This part carries the hand lever that engages a tiller's drive, and fixes it to the top of an upright 16 mm spindle. It sits on a disc spring, 16.3 mm inside and 31.5 outside, which pushes it upward with 3.4 kN and must stay compressed; the spindle's top is 26 mm above the spring. The lever is a 14 mm steel rod that points sideways at mid-height. The hand turns it with up to 43 N m. Lever and part must come off the spindle for repairs, and they live outdoors in mud. Yearly need: 300.

Two loads have to pass into the spindle, the spring's push and the hand's torque, and the joint must come apart. One 5 mm cross pin does both. In its two shear planes it carries 3.4 / 2 = 1.7 kN from the spring and 43 / 0.016 = 2.7 kN from the lever, together 3.2 kN, or about 160 MPa.

The hub is a plain ring of S235 bar, which welds well to the rod. It is 30 mm across, so a 7 mm wall supports the pin and takes the weld, and its lower face presses on the spring close to its inner edge. It is 26 mm high, flush with the spindle's top. The pin hole goes through at 13 mm. The lever is welded on about a quarter turn away, so the pin can still be driven out. The bore is 16.1 mm, an easy fit on the spindle.

CAD program (build123d, mm):

```python
"""Shift hub. Z runs up the spindle from the height of the tiller's lift pivot: the spring stands on a face at z = 132, and the hub's lower face is on the spring's top at z = 134."""

import math
from build123d import *

SUB = Mode.SUBTRACT


def stepped(*steps, edge=0.5):
    """A turned line from (diameter, from z, to z) steps; both ends get a lead-in, which in a bore is negative."""
    line = [(d / 2, z) for d, z0, z1 in steps for z in (z0, z1)]
    (r0, z0), (r1, z1), c = line[0], line[-1], abs(edge)
    return [(r0 - edge, z0), (r0, z0 + c), *line[1:-1], (r1, z1 - c), (r1 - edge, z1)] if edge else line


def bored(*steps):
    return stepped(*steps, edge=-0.5)


def lathe(outside, inside=(), at=Location(), mode=Mode.ADD):
    """Revolves the section between two (radius, z) lines about Z."""
    inside = list(inside) or [(0, outside[0][1]), (0, outside[-1][1])]
    if inside[0][0] == 0 and inside[0][1] > outside[0][1]:
        inside = [(0, outside[0][1]), *inside]
    if inside[-1][0] == 0 and inside[-1][1] < outside[-1][1]:
        inside = [*inside, (0, outside[-1][1])]
    section = Face(Wire.make_polygon([(r, 0, z) for r, z in [*outside, *inside[::-1]]]))
    add(at * Solid.revolve(section, 360, Axis.Z), mode=mode)


def rod(d, a, b, mode=Mode.ADD):
    add(Solid.make_cylinder(d / 2, math.dist(a, b), Plane(Vector(a), z_dir=Vector(b) - Vector(a))), mode=mode)


TOWER_TOP = 132
SHIFT_HUB_H = 26
DISC_SPRING = (16.3, 31.5, 1.75, 2)  # DIN 2093 A: bore, outside, thickness, height as fitted; it is 2.45 free, and presses with 3.4 kN
SHIFT_HUB_V = TOWER_TOP + DISC_SPRING[3]
SHIFT_HUB = stepped((30, SHIFT_HUB_V, SHIFT_HUB_V + SHIFT_HUB_H), edge=1), bored((16.1, SHIFT_HUB_V, SHIFT_HUB_V + SHIFT_HUB_H))
SHIFT_LEVER_V = SHIFT_HUB_V + SHIFT_HUB_H / 2
section = SHIFT_HUB
z = SHIFT_LEVER_V
d = 5

with BuildPart() as piece:
    lathe(*section)
    rod(d, (-40, 0, z), (40, 0, z), SUB)

result = piece.part
```
